This is the top surface of a pallet fork, on which the pallet lies. From the carriage plate's front face, to which its heel is joined, the fork runs 1,150 mm and is 170 mm wide; below the deck two upright bars, 15 mm thick and 52 mm high, stand flush with its edges up to 1,020 mm, and a bent nose closes the tip, which has to find its way between pallet blocks. When the fork is down, a pair of wheels 60 mm wide lies under it, reaching 93 mm to either side of 565 mm, and can rise 4 mm above the deck's underside; the whole fork may be 60 mm high, carries 6.9 kN and is bent by 1.5 kNm at the near end of the wheels. The yearly need is 600.

The bars take 52 of the 60 mm, which leaves 8 mm for the deck. It is one flat piece of S355, cut from plate.

The wheels can rise above its underside, so it has a window 64 × 200 mm, centred at 565 mm, with 2 mm beside the wheels and 7 mm beyond them. There the deck keeps 53 mm on each side. Together with the bars this gives about 850,000 mm⁴, and 1.5 kNm puts 41 MPa into the deck's top. Corner radii of 12 mm avoid sharp notches in that strip.

Beyond the bars both edges run in at 23° to a tip of 46 mm radius, which steers the fork off a block.

The heel is pulled hardest, because the load bends the fork down and puts the deck in tension. Its upper edge has a 6 mm bevel, so that the weld to the carriage plate goes through the thickness.

CAD program (build123d, mm):

```python
"""Fork deck."""

import math
from build123d import *

UP = (0, 0, 1)
CUT = Mode.SUBTRACT
AXLE_Y = 575
FORK_L = 1150
FORK_W = 170
FORK_DECK_T = 8
HEEL_Y = 10
FORK_BAR_L = 1020
FORK_TIP_R = 46
FORK_WINDOW = (64, 200)
HEEL_BEVEL = 6


def outline(points, plane=Plane.XY):
    """A polygon; a third number is the radius of that corner."""
    flat = [p[:2] for p in points]
    clockwise = sum(a[0] * b[1] - a[1] * b[0] for a, b in zip(flat, flat[1:] + flat[:1])) < 0
    with BuildSketch(plane) as sketch:
        Polygon(*(flat[::-1] if clockwise else flat), align=None)
        for x, y, radius in (p for p in points if len(p) > 2):
            fillet(sketch.vertices().sort_by_distance((x, y, 0))[0], radius)
    return sketch.sketch


def both(points):
    """A whole outline with its corner radii from its half at +x."""
    return [*points, *((-p[0], *p[1:]) for p in reversed(points) if p[0])]


TIP_CENTRE = FORK_L - FORK_TIP_R
TIP_TURN = math.atan2(FORK_W / 2, TIP_CENTRE - FORK_BAR_L) - math.asin(FORK_TIP_R / math.hypot(FORK_W / 2, TIP_CENTRE - FORK_BAR_L))


def fork_nose_path():
    """The taper from the end of the bars to the corner that the round tip cuts off."""
    return [(FORK_W / 2, FORK_BAR_L), (0, FORK_BAR_L + FORK_W / 2 / math.tan(TIP_TURN)), (-FORK_W / 2, FORK_BAR_L)]


bar_end, tip, _ = fork_nose_path()
with BuildPart() as part:
    extrude(outline(both([(FORK_W / 2, 0), bar_end, (*tip, FORK_TIP_R)])), FORK_DECK_T, UP)
    chamfer(part.edges().filter_by(Axis.X).group_by(Axis.Y)[0].sort_by(Axis.Z)[-1], HEEL_BEVEL)  # welded through to the carriage plate
    with BuildSketch():
        with Locations((0, AXLE_Y - HEEL_Y)):
            RectangleRounded(*FORK_WINDOW, 12)
    extrude(amount=FORK_DECK_T, mode=CUT)

result = part.part
```
